The free end of a robot's horizontal beam needs a cover, 400 a year. It faces the operator, so it should look clean and keep fingers off the belt's nose and the rail ends.

Datum: the middle of the beam's end face, which is 80 mm wide and 130 mm high. On the arm's side of the beam, two rails end 27 mm behind that face. They stand out to 57 mm from the middle and reach 62 mm above and below it. Between them a belt turns round its idler; its nose comes to 30 mm behind the face, and the idler reaches 62 mm from the middle.

The end face has two M4 threads, 15 mm from the middle on the side away from the arm, 42 mm above and below it. A bracket stands on the beam 44 mm behind the face, and a nut above leaves 80 mm over the middle. No load but knocks.

This is a shallow cup, and 400 a year suits vacuum forming: the tool is a simple raised block. ABS forms well and takes knocks.

The inside is 144 mm square at the floor. I shift it 24 mm toward the arm, so it reaches 96 mm from the beam's middle on that side and covers the rail ends and the belt's nose; on the other side it clears the beam by 8 mm. It is 40 mm deep, so its rim passes the rail ends by 13 mm and the belt's nose by 10 mm, and stops 4 mm short of the bracket.

The floor is 2.7 mm thick. The sides have 4° of draft, so the sheet comes off the tool; they are drawn 2.9 mm thick, but the sheet stretches there and ends up thinner than the floor. Corners have 14 mm inner radii to keep it from thinning there. With draft, the rim stands 77.7 mm above the middle, just under the nut. Two 4.5 mm holes take the screws.

The model, in FreeCAD:

```python
"""Kick cap.

Its origin lies on the beam's end face, 24 mm from that face's middle toward the arm; x points away from the arm, and z out of the face.
"""

import math

import FreeCAD as App
import Part
from FreeCAD import Vector

UP = Vector(0, 0, 1)
CLEAR = {3: 3.4, 4: 4.5, 5: 5.5, 6: 6.6, 8: 9, 10: 11, 12: 13.5}  # ISO 273 medium
KICK_X = 1569
CAP_WALL, CAP_DRAFT, CAP_R = 2.7, 4, 14
KICK_CAP, KICK_CAP_X, KICK_CAP_BOLTS = (144, 144, 40), 1545, (-42, 42)


def grid(xs, ys, zs):
    """Every point of the given coordinates; each is one number or several."""
    xs, ys, zs = (v if isinstance(v, (tuple, list)) else (v,) for v in (xs, ys, zs))
    return [Vector(x, y, z) for x in xs for y in ys for z in zs]


def holes(shape, points, way, d, depth):
    return shape.cut([Part.makeCylinder(d / 2, depth, p, way) for p in points])


def rounded_rectangle(wide, high, r, z):
    """A rectangle's wire with round corners, centred on the z axis at height z."""
    x, y = wide / 2 - r, high / 2 - r
    centres = [Vector(x, y, z), Vector(-x, y, z), Vector(-x, -y, z), Vector(x, -y, z)]
    arcs = [Part.makeCircle(r, c, UP, 90 * i, 90 * (i + 1)) for i, c in enumerate(centres)]
    edges = []
    for i, arc in enumerate(arcs):
        following = arcs[(i + 1) % 4]
        edges += [arc, Part.makeLine(arc.Vertexes[-1].Point, following.Vertexes[0].Point)]
    return Part.Wire(edges)


def cap_body(size, wall, deeper=0):
    """A drafted cup's solid, grown by wall; z = 0 is the inside of its floor, and it opens downward."""
    wide, high, deep = size
    spread = (deep + wall + deeper) * math.tan(math.radians(CAP_DRAFT))
    top = rounded_rectangle(wide + 2 * wall, high + 2 * wall, CAP_R + wall, wall)
    grown = wall + spread
    bottom = rounded_rectangle(wide + 2 * grown, high + 2 * grown, CAP_R + grown, -deep - deeper)
    body = Part.makeLoft([bottom, top], True, True)
    rim = [e for e in body.Edges if all(abs(v.Z - wall) < 1e-4 for v in e.Vertexes)]
    return body.makeFillet(4 + wall, rim)


KICK_CAP_HOLES = grid(KICK_X - KICK_CAP_X + 15, KICK_CAP_BOLTS, 0)
size = KICK_CAP
bolts = KICK_CAP_HOLES

cap = cap_body(size, CAP_WALL).cut(cap_body(size, 0, 1))
cap = holes(cap, bolts, UP, CLEAR[4], CAP_WALL)

result = cap
Part.show(result)
```
